One side of a robot's tilting wrist is held by its bend reducer. This part holds the other side, and it also carries a drive shaft that runs along the bend axis.

Distances are from the wrist centre outwards. The wrist body has a 38 bore, a face at 41 and six M4 threads on a 49 circle. A thin ball bearing, 60 × 78 × 10, sits in the fork from 44 to 54; the outside of its inner ring measures 66. The drive shaft turns in two 12 × 28 × 8 bearings, whose contact seals keep the grease from passing through them, at 30 to 38 and 54 to 62, with a spacer between their outer rings. They go in from the wrist's side. The shaft's pulley begins at 65.5. Grease inside the wrist must not get out past the part. The payload brings about 250 N across the bearing. Make 400 a year.

Three diameters must run true to each other: the 38 pilot, the 60 bearing seat and the 28 bore. They are turned in one chucking. I chose 7075-T6, which is harder than common aluminium grades under the bearing ring and in the circlip groove.

The pilot reaches in from 41 to 26 and has an O-ring groove that holds back the grease. The 60 seat follows up to 54.3. There a rim of 65 stands 0.3 off the thin bearing's inner ring and stays clear of the outer one. A rim at 54 would be one stop too many: the reducer already fixes the wrist along the axis, and the part's face at 41 is screwed to the wrist. With the sizes between 0.1 or 0.2 out, the screws would force the thin bearing sideways against the reducer. The gap lets the inner ring float on its seat; the outer ring, pressed into the fork, keeps the bearing in place.

The shaft's bearings slide into the bore until they meet a lip of 24 at its outer end, and a circlip at 30 closes the stack. The nose that holds the outer bearing ends at 64, 1.5 mm short of the pulley.

Six M4 screws pass through the rim and the seat into the wrist. Their heads are sunk 3 mm.

CAD program (OpenSCAD, mm):

```openscad
// Trunnion.

$fn = 96;

eps = 0.2;

FIT = 0.03;  // clearance of a pilot, taken off the shaft

FORK_GAP = 84;
WRIST_SIDE = FORK_GAP / 2 - 1;
GROOVE_W = 2.8;
GROOVE_DEPTH = 1.55;
BEARING_SEAT = 54;
RIM_GAP = 0.3;  // between the rim and the thin bearing's inner ring, which floats on its seat
CROSS_BORE = 38;
TRUNNION_PCD = 49;
// where the drive shaft's two bearings begin, from the wrist centre
INNER_BEARING = 30;
OUTER_BEARING = 54;
SEAL_GROOVE = [CROSS_BORE - 2 * GROOVE_DEPTH, 34, 34 + GROOVE_W];  // diameter, start, end
CLIP_GROOVE = [29.4, INNER_BEARING - 1.3, INNER_BEARING];  // DIN 472, 28 bore
TRUNNION_PROFILE = [
    [14.5, 26],
    [CROSS_BORE / 2 - 0.5, 26],
    [CROSS_BORE / 2 - FIT / 2, 26.5],
    [CROSS_BORE / 2 - FIT / 2, WRIST_SIDE],
    [29.5, WRIST_SIDE],
    [29.99, WRIST_SIDE + 0.5],
    [29.99, BEARING_SEAT + RIM_GAP],
    [32.5, BEARING_SEAT + RIM_GAP],
    [32.5, BEARING_SEAT + 3],
    [18, BEARING_SEAT + 3],
    [18, 64],
    [12, 64],
    [12, OUTER_BEARING + 8],
    [14, OUTER_BEARING + 8],
    [14, 26.5]
];

SCREW_CLEAR = 4.5;  // M4
SCREW_SINK = [8, 3];  // a counterbore: diameter, depth

module body() {
    rotate_extrude()
        difference() {
            polygon(TRUNNION_PROFILE);

            translate([0, CLIP_GROOVE[1]])
                square([CLIP_GROOVE[0] / 2, CLIP_GROOVE[2] - CLIP_GROOVE[1]]);

            translate([SEAL_GROOVE[0] / 2, SEAL_GROOVE[1]])
                square([CROSS_BORE / 2 + 1 - SEAL_GROOVE[0] / 2, SEAL_GROOVE[2] - SEAL_GROOVE[1]]);
        }
}

// Counterbored through hole, down from z = 0.
module screw_hole(d, depth, sink) {
    translate([0, 0, -depth - eps])
        cylinder(d = d, h = depth + 2 * eps);
    translate([0, 0, -sink[1]])
        cylinder(d = sink[0], h = sink[1] + eps);
}

difference() {
    body();

    for (k = [0:5])
        rotate([0, 0, 30 + 60 * k])
            translate([TRUNNION_PCD / 2, 0, BEARING_SEAT + 3])
                screw_hole(SCREW_CLEAR, BEARING_SEAT + 3 - WRIST_SIDE, SCREW_SINK);
}
```
